The swing of a rented robot ends when this finger meets a tooth. It must save the machine in a crash and be cheap to replace. Radii count from the swing axis, heights from the underside of the turning block that holds it.
- The block has a slot 12.4 mm wide and 24 mm high, from radius 51 to its open end at radius 90, with 4.5 mm inner corners. Above it, a plate has an M6 thread at radius 83.
- The tooth stands in a fixed ring's groove, between radii 52 and 67 and heights -16 and -23. A hub of radius 52 turns with the finger.
- A rubber buffer 6 mm thick sits on each flank; 24 mm over both.
- It comes out to the rear, with the beam in place, through a 26 mm gap in the ring's rim.
- A crash brings up to 170 J, shared with the drive's brake. The block must survive.
- 300 a year, plus spares.

A hard stop would pass the whole blow to the aluminium block, so this one is meant to yield. S355 bends a long way before it tears, and a laser cuts the L-shaped profile from 12 mm plate in one pass.

The foot, 35 × 24 mm, stands in the slot, clear of its rounded inner corners. The shank is 11 mm wide, between radii 55 and 66, and reaches 22.5 mm down: 6.5 mm into the groove and 0.5 clear of its floor. The tooth pushes about 19.25 mm below the block, so the shank gives way at 11 × 12² / 4 × 355 / 19.25 = 7.3 kN. Bending by a radian would take about 140 J; that is an estimate to be tested. A 3 mm radius eases the inner corner.

One M6 screw from below holds it. With that out, the finger slides to the rear.

CAD program (CadQuery, mm):

```python
"""Stop finger. Its foot fills a slot in the hub block, whose underside is z = 0."""

import cadquery as cq

CLEAR = {3: 3.4, 4: 4.5, 5: 5.5, 6: 6.6, 8: 9, 10: 11}
COL_TOP = 806
SWING_UNIT = dict(flange=138, thick=18, neck=104, top=35, pcd=124, m=5, body=110, depth=15.5, out=97, out_z=39, out_pcd=72, shaft=44, bore=36, end=54, end_z=28.5, end_pcd=45, end_m=4)
RING_Z = COL_TOP + SWING_UNIT["thick"]
RING_H = SWING_UNIT["top"] - SWING_UNIT["thick"]
RING_GROOVE_H = 7
FINGER_X = (55, 66)
FINGER_T = 12
FINGER_SCREW = (83, 0)
FINGER_Z = RING_Z + RING_H - RING_GROOVE_H + 0.5
HUB_T = 12
HUB_Z = COL_TOP + SWING_UNIT["out_z"]
BLOCK_X = (-66, 90)
BLOCK_H = 24
BLOCK_Z = HUB_Z + HUB_T


(inner, outer), tip = FINGER_X, FINGER_Z - BLOCK_Z
finger = (
    cq.Workplane("XZ")
    .polyline([(inner, tip), (outer, tip), (outer, 0), (BLOCK_X[1], 0), (BLOCK_X[1], BLOCK_H), (inner, BLOCK_H)])
    .close()
    .extrude(FINGER_T / 2, both=True)
    .edges("|Y")
    .edges(cq.selectors.NearestToPointSelector((outer, 0, 0)))
    .fillet(3)
    .faces(">Z")
    .workplane(origin=(*FINGER_SCREW, BLOCK_H))
    .hole(CLEAR[6])
)

result = finger
```
